The inner side of a robot's motor wheel needs a closing part that also carries one of the wheel's two bearings. Measure from the wheel body's open face, positive into the wheel.

- Wheel body: 118 mm bore, 134 mm outside, eight M4 threads on a 126 mm circle.
- The tyre, 134 mm bore, ends at 0 and must not creep off this way.
- Bearing 17 x 35 x 10 mm, inner ring 22.8 mm outside. It sits from -2 to +8, where a collar on the standing shaft stops its inner ring.
- An encoder ring turns with the wheel: 44 mm bore, 56 mm outside, its back at +2. It must run true.
- Half the wheel's load, about 85 N, passes through the bearing.
- A fixed arm begins at -17; keep 5 mm away from it.
- Dusty floors; 200 pieces a year.

Everything here has to be centred on the wheel body, so a 2 mm spigot, 0.04 mm smaller than the 118 mm bore, locates the cover, and the screws only clamp it. Spigot and bearing seat are turned in one chucking from 6061 aluminium.

The plate is 4 mm thick and 140 mm across. It therefore overlaps the tyre's bore by 3 mm all round and keeps the tyre from creeping inward.

A boss of 44 mm diameter reaches in to +8 and gives the bearing its full 10 mm of seat, with a 4.5 mm wall. The boss's outside also centres the encoder ring, which rests against the spigot's face at +2. At the back a lip of 29 mm bore holds the bearing's outer ring and stays clear of the inner one. It leaves the bearing's face open to the dust, so the bearing must be one with rubber seals on both sides (6003-2RS).

The back face ends at -4, well short of the arm. Eight 4.5 mm holes are drilled in a jig.

CAD program (CadQuery, mm):

```python
"""Hub cover.

z points into the wheel, as in the brief, but starts at the middle of the tyre: the wheel body's open face is at z = -22.
"""

import cadquery as cq

CLEAR = {3: 3.4, 4: 4.5, 5: 5.5, 6: 6.6, 8: 9}
LEAD_IN = 0.5
TYRE_W = 44
RIM_D = 140
HUB_BORE = 118
HUB_IN = -TYRE_W / 2
COVER_T = 4
SPIGOT_L = 2
BOSS_D = 44
COVER_PCD = 126
COVER_SCREWS = 8
INNER_BEARING = (17, 35, 10, 22.8)
LIP_D = 29
HOUSING_FIT = 0.018
COLLAR = (-14, -4)

COVER_BACK, COVER_FACE, COVER_LIP = HUB_IN - COVER_T, HUB_IN + SPIGOT_L, COLLAR[0] - INNER_BEARING[2]
COVER_SPIGOT_D = HUB_BORE - 0.04
COVER_SEAT = INNER_BEARING[1] - HOUSING_FIT

# the half section from (diameter, z), with its lead-ins
outline = [
    (LIP_D, COVER_BACK),
    (RIM_D - 2 * LEAD_IN, COVER_BACK),
    (RIM_D, COVER_BACK + LEAD_IN),
    (RIM_D, HUB_IN),
    (COVER_SPIGOT_D, HUB_IN),
    (COVER_SPIGOT_D, COVER_FACE - LEAD_IN),
    (COVER_SPIGOT_D - 2 * LEAD_IN, COVER_FACE),
    (BOSS_D, COVER_FACE),
    (BOSS_D, COLLAR[0] - LEAD_IN),
    (BOSS_D - 2 * LEAD_IN, COLLAR[0]),
    (COVER_SEAT + 2 * LEAD_IN, COLLAR[0]),
    (COVER_SEAT, COLLAR[0] - LEAD_IN),
    (COVER_SEAT, COVER_LIP),
    (LIP_D, COVER_LIP),
]

cover = (
    cq.Workplane("XZ")
    .polyline([(d / 2, z) for d, z in outline])
    .close()
    .revolve(360, (0, 0, 0), (0, 1, 0))
    .copyWorkplane(cq.Workplane("XY"))
    .polarArray(COVER_PCD / 2, 0, 360, COVER_SCREWS)
    .hole(CLEAR[4])
)

result = cover
```
